- Connects a gearmotor's shaft to a sprocket made of two toothed discs, and carries that sprocket overhung.
- Distances run outward from the side plate's outer face, in mm.
- Shaft: 4 diameter with a flat to 3.5, ending at 12.0.
- Inner disc: from 10.1 to 12.1, with an opening of 10.2 diameter and two flats 8.6 apart.
- Outer disc: from 40.1 to 42.1, with a 4.3 hole in its centre. Pillars hold the discs 28 apart.
- The sprocket's pillars and screw heads leave a radius of 8.2 free round the axis.
- Two motor screw heads, 5.6 across and 8.5 from the axis, stand out to 2.4.
- The teeth must come into line by pushing the sprocket home, without measuring.
- Torque up to 0.93 N m either way; track pull 38 N, midway between the discs.
- It must come off the shaft for service.
- 6,000 a year.

The piece is round about one axis, so I turn it from both ends in 6061-T6, then mill two flats and tap the cross holes.

A collar 12 mm across and 7 long starts 2.8 mm from the plate. Its wall is 4 mm, enough for two M4 × 4 set screws a quarter turn apart, one of them on the shaft's flat. The bore is 9.2 mm deep with a flat floor. As 2.8 + 9.2 = 12.0, the shaft's end stops the coupling exactly where the teeth belong.

Next comes the drive, 10 mm round with flats 8.4 apart, which turns the inner disc with 0.2 mm of play. The collar stands 0.3 mm short of that disc, so the stack seats only at the far end. There an 8 mm shank reaches the outer disc, and an M4 thread 15.5 mm deep takes the centre screw, which clamps the disc on solid metal. Half the pull on the outer disc bends the shank by about 0.6 N m, some 11 MPa.

CAD program (FreeCAD, mm):

```python
"""Coupling. z runs outward from the collar's end, which lies 2.8 mm from the side plate's outer face."""

import FreeCAD as App
import Part
from FreeCAD import Vector
from math import radians, tan

SHEET, DISC_T = 2.5, 2
WHEEL_PILLAR = 17
SPROCKET_PILLAR = 28
FLANGE_W = 0.6
AXLE_STAND = 14.2
SLOT_WASHER_T = 0.8
WHEEL_FROM = AXLE_STAND + SLOT_WASHER_T + FLANGE_W
WHEEL_TO = WHEEL_FROM + WHEEL_PILLAR + 2 * DISC_T
LEAD_IN = 0.3
SPROCKET_FROM = (WHEEL_FROM + WHEEL_TO - SPROCKET_PILLAR) / 2 - DISC_T
COLLAR_D, COLLAR_L, SHANK_D = 12, 7, 8
COLLAR_GAP = 0.3  # keeps the inner disc off the collar, so that the outer one seats on the shank's end
SET_SCREW_ANGLES = (90, 180)  # the first on the shaft's flat, the second a quarter turn on
SHANK_L = COLLAR_GAP + DISC_T + SPROCKET_PILLAR  # reaches the outer disc, so that the centre screw clamps solid metal
DRIVE_D = 10
DRIVE_AF = 8.4
DRIVE_L = COLLAR_GAP + DISC_T
COUPLING_FROM = SPROCKET_FROM - COLLAR_GAP - COLLAR_L
COUPLING_L = COLLAR_L + SHANK_L
COUPLING_M4 = (15.5, 17.5)  # depth tapped and drilled
SHAFT_D = 4
SHAFT_L = 14.5
COUPLING_BORE = SHAFT_L - SHEET - COUPLING_FROM  # the shaft's end stops on its flat floor, with the teeth in line with the wheels


def blind_hole(d, depth, drill_d, drilled):
    """A tapped or reamed hole from z = 0 down, with the drilled part and the drill's point under it."""
    point = drill_d / 2 / tan(radians(59))
    hole = Part.makeCylinder(d / 2, depth, Vector(0, 0, -depth))
    drill = Part.makeCylinder(drill_d / 2, drilled, Vector(0, 0, -drilled))
    tip = Part.makeCone(0, drill_d / 2, point, Vector(0, 0, -drilled - point))
    return hole.fuse(drill).fuse(tip).removeSplitter()


thread = blind_hole(4, COUPLING_M4[0], 3.3, COUPLING_M4[1])

coupling = Part.makeCylinder(COLLAR_D / 2, COLLAR_L)
coupling = coupling.fuse(Part.makeCylinder(SHANK_D / 2, COUPLING_L)).removeSplitter()
rims = [
    e for e in coupling.Edges
    if isinstance(e.Curve, Part.Circle)
    and (abs(e.CenterOfMass.z) < 1e-6 or abs(e.CenterOfMass.z - COUPLING_L) < 1e-6)
]
coupling = coupling.makeChamfer(LEAD_IN, rims)

drive = Part.makeCylinder(DRIVE_D / 2, DRIVE_L, Vector(0, 0, COLLAR_L))
flats = Part.makeBox(2 * DRIVE_D, DRIVE_AF, DRIVE_L, Vector(-DRIVE_D, -DRIVE_AF / 2, COLLAR_L))
coupling = coupling.fuse(drive.common(flats)).removeSplitter()

coupling = coupling.cut(Part.makeCylinder(SHAFT_D / 2, COUPLING_BORE))  # for the motor's 4 mm shaft
mouth = [
    e for e in coupling.Edges
    if isinstance(e.Curve, Part.Circle)
    and abs(e.CenterOfMass.z) < 1e-6
    and abs(e.Curve.Radius - SHAFT_D / 2) < 1e-6
]
coupling = coupling.makeChamfer(LEAD_IN, mouth)

coupling = coupling.cut(thread.translated(Vector(0, 0, COUPLING_L)))
for angle in SET_SCREW_ANGLES:
    screw = Part.makeCylinder(4 / 2, COLLAR_D, Vector(0, 0, COLLAR_L / 2), Vector(1, 0, 0))
    coupling = coupling.cut(screw.rotated(Vector(0, 0, 0), Vector(0, 0, 1), angle))

result = coupling.removeSplitter()
Part.show(result)
```
